It turns the steering arm of a large model car. Sizes in mm; height 0 is the top of the lower bearing.

- Lower bearing: 7 bore, 5 high, under height 0. It also takes downward thrust.
- Potentiometer below: 4 mm shaft with a flat 1 from its axis, reaching up from -5.1 to -1.7. It must fit at one angle.
- Gear wheel at 5.5 to 10.9, pressed on from below, at one angle.
- Collar at 10.9 to 22.5 carries the upper bearing, centred at 16.8. Bores of wheel and collar follow the shaft.
- Arm: existing 8 mm spline, 15 teeth, socket 6.5 deep, M3 screw. Its link pulls 280 N at height 31.
- 3.5 N m at stall.
- The shop cannot end a spline against a shoulder.
- 20,000 a year.

Since a spline cannot stop at a shoulder here, it runs the whole way. The shaft is cut from drawn 15-tooth rod, and the same teeth hold wheel, collar and arm.

The worst section is at the upper bearing. The 7 mm core alone sees 280 x 14.2 / 33.7 = 118 MPa in bending and 52 in shear, 148 combined. Drawn C360 yields at about 300, so steel is not needed.

The shaft is 34.5 mm long. Its foot is turned to 6.99 mm for 4.8 mm, and the spline's teeth above it rest on the bearing's inner ring. A flat 3.6 mm from the axis runs up from the foot and ends at height 10.9, which sets the wheel's angle and depth. A D-shaped socket 3.4 mm deep grips the potentiometer's shaft between flat and back. The top is drilled 9 mm deep and threaded M3 for 7.

The model, in CadQuery:

```python
"""Output shaft. From drawn spline rod.

The model's z = 0 is the shaft's lower end, at height -4.8. Constants ending in _Z or _TOP
count from the servo's underside, where height 0 is 33.3.
"""

import math
import cadquery as cq

EDGE, CHAMFER = 0.15, 0.3  # broken edge; lead-in
GEAR_GAP = 0.4
FIRST_Z = 34.7
FIRST_WHEEL_T = 1.2
SECOND_WHEEL_T = 2.4
THIRD_FACE = 5.5
SECOND_Z = FIRST_Z + FIRST_WHEEL_T + GEAR_GAP
THIRD_Z = SECOND_Z + SECOND_WHEEL_T + GEAR_GAP
FLOOR_Z = 31.4
FLOOR_T = 1.9
FLOOR_TOP = FLOOR_Z + FLOOR_T
POT_SHAFT_D = 4
POT_FLAT = 1
LOWER_BEARING = (7, 14, 5)
JOURNAL_PLAY = 0.01  # on diameter: the foot slides into the lower bearing's inner ring
RING_RELIEF = 0.2
LOWER_Z = FLOOR_TOP - LOWER_BEARING[2]
OUT_TOP = THIRD_Z + THIRD_FACE - GEAR_GAP
SHAFT_Z, SHAFT_TOP, TIP_CHAMFER = LOWER_Z + RING_RELIEF, 63, 0.6
KEY_FLAT = 3.6
SPLINE_D, SPLINE_ROOT, SPLINE_TEETH = 8, 7, 15  # 8 mm, 15-tooth large-scale servo spline
SPLINE_MODULE, SPLINE_ANGLE = 0.5, 30  # flanks as ISO 4156: tooth and groove are equally wide on the pitch circle
THREAD_D, THREAD_PITCH, THREAD_DEPTH, THREAD_DRILL_DEPTH = 3, 0.5, 7, 9  # M3 for the arm screw
KEY_L, KEY_R, KEY_DEPTH = 5, 0.8, 3.4  # D-shaped socket for the potentiometer


def polar(r, angle, x=0):
    return (x + r * math.cos(math.radians(angle)), r * math.sin(math.radians(angle)))


def spline(grow=0, tip_d=SPLINE_D, root_d=SPLINE_ROOT):
    """The straight-flanked serration, moved outward by grow."""
    pitch_r, lean = SPLINE_MODULE * SPLINE_TEETH / 2, math.tan(math.radians(SPLINE_ANGLE))
    flank = [(r, 90 / SPLINE_TEETH - math.degrees((r - pitch_r) * lean / r)) for r in (root_d / 2, tip_d / 2)]
    tooth = [(r, -a) for r, a in flank] + flank[::-1]
    points = [polar(r + grow, k * 360 / SPLINE_TEETH + a) for k in range(SPLINE_TEETH) for r, a in tooth]
    return cq.Workplane("XY").polyline(points).close()


SHAFT_L, FOOT_L, FOOT_R = SHAFT_TOP - SHAFT_Z, FLOOR_TOP - SHAFT_Z, (LOWER_BEARING[0] - JOURNAL_PLAY) / 2
SHAFT_FOOT = [(FOOT_R - CHAMFER, 0), (FOOT_R, CHAMFER), (FOOT_R, FOOT_L), (SPLINE_D / 2 - EDGE, FOOT_L), (SPLINE_D / 2 + EDGE, FOOT_L + 2 * EDGE)]
SHAFT_TIP = [(SPLINE_D / 2 + EDGE, SHAFT_L - TIP_CHAMFER - EDGE), (SPLINE_D / 2 - TIP_CHAMFER, SHAFT_L)]


def pot_socket():
    """Grips the potentiometer's shaft between its flat and its back, and takes it one way round only.."""
    return (
        cq.Workplane("XY", origin=(-POT_SHAFT_D / 2, 0, 0))
        .box(POT_SHAFT_D / 2 + POT_FLAT, KEY_L, KEY_DEPTH, centered=(False, True, False))
        .edges("|Z and >X")
        .fillet(KEY_R)
        .edges("|Z and <X")
        .fillet(POT_SHAFT_D / 2)
    )


turned = (
    cq.Workplane("XZ")
    .polyline([(0, 0), *SHAFT_FOOT, *SHAFT_TIP, (0, SHAFT_L)])
    .close()
    .revolve(360, (0, 0, 0), (0, 1, 0))
)
# the wheel is pressed up to this flat's end
key_flat = cq.Workplane("XY", origin=(KEY_FLAT, 0, 0)).box(
    SPLINE_D, SPLINE_D, OUT_TOP - SHAFT_Z, centered=(False, True, False)
)

shaft = (
    spline()
    .extrude(SHAFT_L)
    .intersect(turned)
    .cut(key_flat)
    .cut(pot_socket())
    .faces(">Z")
    .workplane(origin=(0, 0, SHAFT_L))
    .cskHole(THREAD_D, THREAD_D + 0.4, 90, THREAD_DEPTH)
    .faces(">Z")
    .workplane(origin=(0, 0, SHAFT_L))
    .hole(THREAD_D - THREAD_PITCH, THREAD_DRILL_DEPTH)
)

result = shaft
```
